Oil goes into the transformer through a neck on its lid, which is afterwards closed by the relief valve. Design the neck.

Below, it stands over a 33 mm hole in an 8 mm steel lid and must join it oil-tight. Above, it receives a bought valve with an M36 x 1.5 thread, 14 mm long. The valve's 46 mm hexagon comes down with a seal on the neck's end face. Inside pressure reaches 0.3 bar. The tank stands in a ventilated outdoor room.

The valve will be unscrewed now and then to top up or sample the oil, so the thread has to last. The lid is painted with the neck in place. We make 120 transformers a year, one neck on each.

Pressure asks for almost nothing: 0.3 bar on the bore is 26 N. The thread and the seal set the sizes.

I start from thick S235 tube, 45 mm outside and 33 mm inside, so the bore continues the lid's hole without a step. Over the top 20 mm it is opened for the M36 x 1.5 thread. The lowest 4 mm of that is a 36.5 mm relief groove where the threading tool runs out. The other 16 mm take the valve's 14 mm thread fully, so its hexagon seats on the end face before the thread runs out. That face is a ring 4.5 mm wide for the seal.

The neck is 100 mm high. One lathe job faces, bores and threads it. The steel welds readily to the lid, and the thread is masked when the lid is painted.

The part in CadQuery (millimetres):

```python
"""Filler neck."""

import cadquery as cq

FILLER_D = 45
FILLER_BORE = 33
FILLER_SOCKET = 20
FILLER_RELIEF = (36.5, 4)
FILLER_H = 100
FILLER_THREAD = 36

floor = FILLER_H - FILLER_SOCKET

result = (
    cq.Workplane("XY")
    .circle(FILLER_D / 2)
    .circle(FILLER_BORE / 2)
    .extrude(FILLER_H)
    .cut(cq.Workplane("XY", origin=(0, 0, floor)).circle(FILLER_THREAD / 2).extrude(FILLER_SOCKET))
    .cut(cq.Workplane("XY", origin=(0, 0, floor)).circle(FILLER_RELIEF[0] / 2).extrude(FILLER_RELIEF[1]))
)
```
